Inside a slide's carriage, two linear ball bushes share one 28 H7 bore and must be kept apart while a 16 mm shaft runs through both. Taking the inner end face of the first bush as zero, that of the second lies at 46.2 mm; retaining rings hold the outer ends. Each bush end is a steel rim from 25 to 28 mm in diameter, around a rubber seal set back 0.5 mm. In use, the bushes push on this part only with their rolling and seal friction, a few newtons. It goes in by hand after the first bush, and 200 are needed a year.

With so little load, the part only has to be the right length and touch the right place. It is a plain tube, 46.2 mm long, faced at both ends.

The outside is 27.8 mm, a tenth clear of the bore all round, so it drops in by hand yet stays centred on the rims. The 22 mm bore clears the shaft by 3 mm. The end face reaches inward past the steel rim, but the seal is set back and is not touched.

Aluminium tube of 28 x 3 mm already has that bore, so a lathe only skims the outside, parts off and faces to length. Chamfers of 0.3 mm keep burrs out of the bore. It sits enclosed in the carriage and is left uncoated.

The model, in FreeCAD:

```python
"""Bush spacer."""

import FreeCAD as App
import Part
from FreeCAD import Vector

EDGE = 0.3  # broken edges
CARRIAGE_L = 127
BUSH_L = 37
GROOVE_W = 1.3
GROOVE_LIP = 2.1
BUSH_RECESS = GROOVE_LIP + GROOVE_W
SPACER_D, SPACER_BORE = 27.8, 22
SPACER_L = CARRIAGE_L - 2 * (BUSH_RECESS + BUSH_L)

spacer = Part.makeCylinder(SPACER_D / 2, SPACER_L)
spacer = spacer.cut(Part.makeCylinder(SPACER_BORE / 2, SPACER_L + 2, Vector(0, 0, -1)))
spacer = spacer.makeChamfer(EDGE, [e for e in spacer.Edges if isinstance(e.Curve, Part.Circle)])

result = spacer
Part.show(result)
```
